Design the screw that sets a pipette's volume. It moves 0.5 mm per turn, and its lower face is the plunger's upper stop, under about 6 N of spring force.

Zero is that lower face at the 300 µL setting, positive up. From there it must rise 0.25 and sink 13, with a positive stop at each end: an acetal nut with an M6 x 0.5 thread, lying from 22.25 to 30.25, and a ledge at −13. A 3.5 mm hexagon rod slides 18 mm through it and turns it. A number drum, keyed on it from 5.2 to 10.7, stays at its height while the spindle slides. The fixed tube on which the drum runs leaves 8.3 mm for the spindle. The stop collar below is 6 mm across. A spring of 5.4 mm outside diameter stands on the top end. Hand torque is up to 33 N mm. We need 20,000 a year.

The drum needs a key that slides and the nut needs a thread, so the part starts as 7 mm hexagon bar and the upper half is turned to M6. Brass C360 cuts a clean fine thread and runs well in acetal.

The hexagon is 22 mm long. With the spindle 13 mm down, 3.8 mm of it is still inside the drum's key. Its shoulder meets the nut after 0.25 mm of rise, and its lower end meets the ledge, so both stops come free. The overall length of 43.5 mm keeps the thread through the whole nut at the lowest setting.

Only the top 8.5 mm is broached to fit the rod, at 3.6 mm across flats. Below that a 4.2 mm bore clears the rod's corners and keeps the broach short. The thread relief is 5.2 mm across, which leaves a 0.5 mm wall, the thinnest place. The spring's 6 N over 7.4 mm² gives 0.8 MPa, and the hand's 33 N mm gives 2.1 MPa in shear. Turned hard against a stop, the thread also loads this wall along its axis: without any friction by 2π × 33 / 0.5 = 415 N, or 56 MPa. That is the most it can be, and under half the yield strength of C360, about 125 MPa even when annealed.

The model, in build123d:

```python
"""Spindle. The hexagon turns the units drum, and its two ends stop the range; the M6 x 0.5 thread sets the stroke."""

from build123d import *

rod_hex = 3.5
spindle_hex = 7
spindle_hex_len = 22
spindle_thread = 6
spindle_len = 43.5
spindle_bore = 4.2
spindle_key_len = 8.5
spindle_relief = (5.2, 1.5)


def revolved(*corners, arc=360, mode=Mode.ADD):
    """Revolves an outline of (diameter, height) corners about Z; an arc of -180 is the front half."""
    with BuildSketch(Plane.XZ) as outline:
        Polygon(*[(d / 2, z) for d, z in corners], align=None)
    return revolve(outline.sketch, Axis.Z, arc, mode=mode)


def hexagon(flats, mode=Mode.ADD):
    return RegularPolygon(flats / 2, 6, major_radius=False, mode=mode)


relief_d, relief_w = spindle_relief
key_at = spindle_len - spindle_key_len
with BuildPart() as spindle:
    with BuildSketch():
        hexagon(spindle_hex)
    extrude(amount=spindle_hex_len)
    revolved((0, spindle_hex_len), (relief_d, spindle_hex_len), (relief_d, spindle_hex_len + relief_w), (spindle_thread, spindle_hex_len + relief_w),
             (spindle_thread, spindle_len - 0.3), (spindle_thread - 0.6, spindle_len), (0, spindle_len))
    revolved((0, 0), (spindle_bore, 0), (spindle_bore, key_at - 1.1), (0, key_at), mode=Mode.SUBTRACT)
    with BuildSketch():
        hexagon(rod_hex + 0.1)
    extrude(amount=spindle_len, mode=Mode.SUBTRACT)

result = spindle.part
```
